The last gear stage of a welding robot runs in grease inside this part, which also carries the tool flange.

Datum: the joint face to a back plate, and the wrist's bend axis; x toward the tool, z up.
- Joint: M4 screws from the plate at (104, 37), (104, −35), (68, −35); four M4 threads in the plate at radius 31.5, at 100°, 155°, 205°, 260°; 4 mm dowels at (−31, 0), (86, −30).
- Module 1 gears of 24, 60 and 24 teeth at (0, 0), (41.1, 8.7), (82.2, 17.5), up to 9 mm deep.
- Pinion bearing 26 mm across, 9 to 17 mm deep, shimmed.
- The flange's axis runs along x, 49 mm from the joint. Bearing 66 × 8 mm at x = 112, shimmed, held by a ring with six M3 screws on a 76 mm circle. Ring gear 61 mm across. Seal 46 × 7 mm from x = 57.
- Peaks: 34 N m bending, 800 N pinion thrust.
- 400 a year.

A flat gear case with a round barrel lying along it would waste most of a solid block. I cast them in one piece in A356, T6, on the joint face, with a single core for the barrel's bore.

The hypoid mesh depends on the flange's axis. So the 66 mm bearing seat, the 62 mm gear chamber and the 46 mm seal seat are all machined from the front end in one set-up. The barrel is 83 mm across: outside the 66 mm seat that leaves 8.5 mm of wall, room for the retainer's M3 threads.

The gear room is milled from the joint side, 11 mm deep, which clears the gears by 2 mm. The wall between this room and the barrel takes the front pinion bearing and its thrust. Four screws enter from the outside with sunk heads, and three come from the plate where the barrel is in the way. Both bearing seats leave 0.2 mm for shims.

The part in build123d (millimetres):

```python
"""Wrist housing. The origin is where the bend axis (y) meets the flange's axis (x); the joint face lies at y = -49."""

import math
from functools import cache
from typing import NamedTuple
from build123d import *

DRAFT, POCKET_DRAFT, STOCK = 1.2, 2, 3  # sand castings
LEAD_IN = 0.5  # chamfer at the mouth of every seat
GRIP = 0.02
SHIM = 0.2
PITCH = {3: 0.5, 4: 0.7, 5: 0.8, 6: 1, 8: 1.25, 10: 1.5, 12: 1.75, 16: 2, 22: 1, 36: 1.5}
CLEARANCE = {3: 3.4, 4: 4.5, 5: 5.5, 6: 6.6, 8: 9, 10: 11, 12: 13.5, 16: 18}
CAP_HEAD = {3: 5.5, 4: 7, 5: 8.5, 6: 10, 8: 13, 10: 16, 12: 18}  # ISO 4762
DRILL_POINT = 0.18  # height of a 140 degree point, in diameters
CENTRE = [(0, 0)]


def polar(radius, angle, centre=(0, 0)):
    return centre[0] + radius * math.cos(math.radians(angle)), centre[1] + radius * math.sin(math.radians(angle))


def circle_of(count, diameter, start=0, centre=(0, 0)):
    return [polar(diameter / 2, start + 360 * k / count, centre) for k in range(count)]


def frame(u0, u1, v0, v1, radius=0):
    return [(u0, v0, radius), (u1, v0, radius), (u1, v1, radius), (u0, v1, radius)]


class Via(NamedTuple):
    """Between two corners of an outline: the side is an arc through this point."""

    u: float
    v: float


def outline(corners):
    """A sketch through corners (u, v, edge): a positive edge is a radius, a negative one a chamfer."""
    ends = [(k, c) for k, c in enumerate(corners) if not isinstance(c, Via)]
    with BuildSketch() as sketch:
        with BuildLine():
            for (k, a), (_, b) in zip(ends, ends[1:] + ends[:1]):
                via = corners[(k + 1) % len(corners)]
                if isinstance(via, Via):
                    ThreePointArc(a[:2], tuple(via), b[:2])
                else:
                    Line(a[:2], b[:2])
        make_face()
        for _, (u, v, *edge) in ends:
            if edge and edge[0]:
                corner = sketch.vertices().sort_by_distance((u, v, 0))[0]
                (fillet if edge[0] > 0 else chamfer)(corner, abs(edge[0]))
    return sketch.sketch


class Side(NamedTuple):
    """A face of a piece: its sketch plane, and whether it looks along that plane's normal (1) or against it (-1)."""

    plane: Plane
    way: int

    @property
    def normal(self):
        return self.plane.z_dir * self.way

    def at(self, u=0, v=0, lift=0):
        return Location(Plane(self.plane.from_local_coords((u, v, lift * self.way)), self.plane.x_dir, self.normal))


def right(y):
    return Side(Plane.XZ.offset(-y), 1)


def left(y):
    return Side(Plane.XZ.offset(-y), -1)


def front(x):
    return Side(Plane.YZ.offset(x), 1)


def slab(corners, side, height, draft=0, edge=0):
    """An outline extruded out of a side, with draft and a rounded far edge."""
    with BuildPart() as body:
        extrude(outline(corners), amount=abs(height), taper=draft)
        if edge:
            fillet(body.faces().sort_by(Axis.Z)[-1].edges(), edge)
        if side.way * height < 0:
            mirror(about=Plane.XY, mode=Mode.REPLACE)
    return side.plane.location * body.part


def turned(profile, axis="Z", centre=(0, 0)):
    """A profile of (radius, place along the axis) revolved about an axis through centre."""
    plane, line, origin = {"X": (Plane.YX, Axis.X, (0, *centre)), "Y": (Plane.XY, Axis.Y, (centre[0], 0, centre[1])), "Z": (Plane.XZ, Axis.Z, (*centre, 0))}[axis]
    with BuildPart() as body:
        revolve(plane.location * outline(profile), axis=line)
    return Pos(origin) * body.part


class Holes(NamedTuple):
    """Like holes in a side. thread: tapped so deep, and d is the thread's size. sink: a counterbore (d, depth)."""

    side: Side
    spots: list
    d: float
    depth: float
    thread: float = 0
    sink: tuple = ()
    reamed: bool = False

    @property
    def core(self):
        return round(self.d - PITCH[self.d], 1) if self.thread else self.d

    def seats(self, lift=0):
        return [self.side.at(*spot, lift - (self.sink[1] if self.sink else 0)) for spot in self.spots]

    def cutters(self):
        steps = [s for s in (self.sink, (self.d, self.thread) if self.thread else (), (self.core, self.depth)) if s]
        levels = [0.5, *(-depth for _, depth in steps)]
        wall = [(d / 2, z) for k, (d, _) in enumerate(steps) for z in levels[k : k + 2]]
        tool = turned([(0, levels[0]), *wall, (0, -self.depth - (DRILL_POINT * self.core if self.core <= 25 else 0))])
        return [self.side.at(*spot) * tool for spot in self.spots]


def tapped(side, spots, size, thread):
    return Holes(side, spots, size, thread + math.ceil(2.5 * PITCH[size]), thread)


def clear(side, spots, size, through, sink=0):
    """Clearance holes for a screw of that size, with a counterbore so deep for its head."""
    return Holes(side, spots, CLEARANCE[size], through + 0.5, sink=(math.ceil(CAP_HEAD[size] + 0.6), sink) if sink else ())


class Recess(NamedTuple):
    """A round recess with a flat floor. A fit is finished to H7 and has a lead-in, unless a wider step leads into it."""

    side: Side
    d: float
    depth: float
    fit: bool = False
    spots: list = CENTRE
    stepped: bool = False

    def cutters(self):
        r = self.d / 2
        mouth = [(r + LEAD_IN, 0), (r, -LEAD_IN)] if self.fit and not self.stepped else [(r, 0)]
        tool = turned([(0, 0), *mouth, (r, -self.depth), (0, -self.depth)])
        return [self.side.at(*spot) * tool for spot in self.spots]


class Pocket(NamedTuple):
    """All that lies inside an outline, from a side down to a flat floor."""

    side: Side
    corners: list
    depth: float

    def cutters(self):
        return [slab(self.corners, self.side, -self.depth)]


def machine(features):
    """Cuts named features from the piece that is being built."""
    for feature in features.values():
        add(feature.cutters(), mode=Mode.SUBTRACT)


class Gear(NamedTuple):
    """Spur teeth on a turned blank, from one place along its axis to another."""

    module: float
    teeth: int
    start: float
    end: float
    backlash: float = 0.06

    @property
    def tip(self):
        return self.module * (self.teeth + 2) / 2

    def gap(self):
        """The gap that follows a tooth on +x: involute flanks of 20 degrees, and a small bevel at each root."""
        m, pressure, middle = self.module, math.radians(20), 180 / self.teeth
        pitch, involute = m * self.teeth / 2, lambda angle: math.tan(angle) - angle
        half = lambda r: math.degrees((math.pi * m / 2 + self.backlash) / (2 * pitch) - involute(pressure) + involute(math.acos(min(pitch * math.cos(pressure) / r, 1))))
        root, foot, past = pitch - 1.25 * m, pitch - m, self.tip + 0.2 * m
        flank = [(root, half(foot) - math.degrees(0.2 * m / root)), (foot, half(foot)), (pitch, half(pitch)), (past, half(past))]
        (a, b, c, d), (h, g, f, e) = [[polar(r, middle + side * angle) for r, angle in flank] for side in (-1, 1)]
        return outline([a, b, Via(*c), d, e, Via(*f), g, h])

    def gaps(self):
        with BuildPart() as gaps:
            with BuildSketch(Plane.XY.offset(self.start)):
                with PolarLocations(0, self.teeth):
                    add(self.gap())
            extrude(amount=self.end - self.start)
        return gaps.part


def centre_distance(a, b):
    return a.module * (a.teeth + b.teeth) / 2


def flank(edge, inset, x):
    """The point at x on the upper half of an arc's circle, its radius made larger by inset. This part does not use it."""
    arc = Edge.make_three_point_arc(*edge)
    return x, arc.arc_center.Y + math.sqrt((arc.radius + inset) ** 2 - (x - arc.arc_center.X) ** 2)


PLATE_INNER, GEAR_Y, GEAR_W, CASE_FLOOR, CASE_OUTER = -49, -48, 7, -38, -30
WRIST_R = 38
BARREL_R = 43
BARREL_TOP = 52
BARREL_END = 112
J6_SHAFT_GEAR, J6_IDLER, J6_GEAR = Gear(1, 24, 57, 57 + GEAR_W, 0.05), Gear(1, 60, 0, GEAR_W, 0.05), Gear(1, 24, 0, GEAR_W, 0.05)
TRAIN_ANGLE = 12
IDLER_AT = polar(centre_distance(J6_SHAFT_GEAR, J6_IDLER), TRAIN_ANGLE)
PINION_AT = polar(centre_distance(J6_IDLER, J6_GEAR), TRAIN_ANGLE, IDLER_AT)
PINION_BEARING = (10, 26, 8)
PINION_SHOULDER = 22
PINION_FRONT = GEAR_Y + GEAR_W + 1 + PINION_BEARING[2]
HOUSING_END = BARREL_END - SHIM
J6_BEARING = (50, 66, 8)
J6_SEAL = (34, 46, 7)
J6_CHAMBER = 40
RETAINER_SCREWS = circle_of(6, 76, 30)
WRIST_PLAN = [polar(WRIST_R, 96), Via(-WRIST_R, 0), polar(WRIST_R, 264), (BARREL_TOP, -BARREL_R, 20), (BARREL_END, -BARREL_R, 5), (BARREL_END, BARREL_R + 3, 5), (BARREL_TOP - 16, BARREL_R + 3, 20)]
CASE_SCREWS, PLATE_SCREWS, WRIST_DOWELS = [polar(31.5, angle) for angle in (100, 155, 205, 260)], [(104, 37), (104, -35), (68, -35)], [(-31, 0), (86, -30)]


def train_plan():
    """The room of the three J6 gears."""
    along = lambda s, t: polar(t, TRAIN_ANGLE + 90, polar(s, TRAIN_ANGLE))
    half = [(-16, 16, 12), (10, 16, 6), (26, 33, 18), (58, 33, 18), (74, 17, 6), (101, 17, 12)]
    return [(*along(s, -t), r) for s, t, r in half] + [(*along(s, t), r) for s, t, r in half[::-1]]


WRIST_HOUSING_FEATURES = {
    "Joint face": Pocket(right(PLATE_INNER - STOCK), frame(-45, BARREL_END + 12, -50, 55), STOCK),
    "Gear room": Pocket(right(PLATE_INNER), train_plan(), CASE_FLOOR - PLATE_INNER),
    "Pinion bearing seat": Recess(right(CASE_FLOOR), PINION_BEARING[1], PINION_FRONT + SHIM - CASE_FLOOR, True, [PINION_AT]),
    "Way of the pinion": Recess(right(PINION_FRONT + SHIM), PINION_SHOULDER, 19, spots=[PINION_AT]),
    "Barrel screws": tapped(right(PLATE_INNER), PLATE_SCREWS, 4, 10),
    "Dowels": Holes(right(PLATE_INNER), WRIST_DOWELS, 4 + GRIP, 8, reamed=True),
    "Case screws": clear(left(CASE_OUTER), CASE_SCREWS, 4, CASE_OUTER - PLATE_INNER + STOCK, 5.5),
    "Flange end": Pocket(front(BARREL_END + 7), frame(-60, 50, -55, 55), 7 + SHIM),
    "J6 bearing seat": Recess(front(HOUSING_END), J6_BEARING[1], J6_BEARING[2], True),
    "Gear chamber": Recess(front(BARREL_END - J6_BEARING[2]), 62, J6_CHAMBER),
    "Seal seat": Recess(front(BARREL_END - J6_BEARING[2] - J6_CHAMBER), J6_SEAL[1], J6_SEAL[2], True),
    "Way of the flange": Recess(front(BARREL_END - J6_BEARING[2] - J6_CHAMBER - J6_SEAL[2]), J6_SEAL[0] + 4, 8),
    "Retainer screws": tapped(front(HOUSING_END), RETAINER_SCREWS, 3, 7),
    "Grease outlet": tapped(left(BARREL_R - 1), [(BARREL_END - 20, 0)], 5, 13),
}


@cache
def wrist_housing_skin():
    """A flat gear case on the bend axis, with the barrel of J6 standing on it; parted at the joint face."""
    plan = [corner if isinstance(corner, Via) or corner[0] != BARREL_END else (BARREL_END + 4, *corner[1:]) for corner in WRIST_PLAN]
    with BuildPart() as barrel:
        add(slab([(PLATE_INNER, -BARREL_R), polar(BARREL_R - 1.5, -88), Via(BARREL_R - 1.5, 0), polar(BARREL_R - 1.5, 85), (PLATE_INNER, BARREL_R + 2.5)], front(BARREL_TOP - 5), 80))
        add(slab(frame(BARREL_TOP - 1, BARREL_END + 4, -60, 60), left(PLATE_INNER), 100, DRAFT), mode=Mode.INTERSECT)
    with BuildPart() as housing:
        add(slab(plan, left(PLATE_INNER), CASE_OUTER - PLATE_INNER, POCKET_DRAFT, 2))
        add(barrel.part)
        add(slab(plan, right(PLATE_INNER), STOCK, POCKET_DRAFT))
    return housing.part


def wrist_housing_room():
    """The cored bore of the barrel."""
    return turned([(0, BARREL_TOP + 16), (27, BARREL_TOP + 16, 3), (28, BARREL_END + 8), (0, BARREL_END + 8)], "X")


def lift(height):
    return Pos(0, 0, height)


with BuildPart() as housing:
    add(wrist_housing_skin())
    add(wrist_housing_room(), mode=Mode.SUBTRACT)
    machine(WRIST_HOUSING_FEATURES)

result = housing.part
```
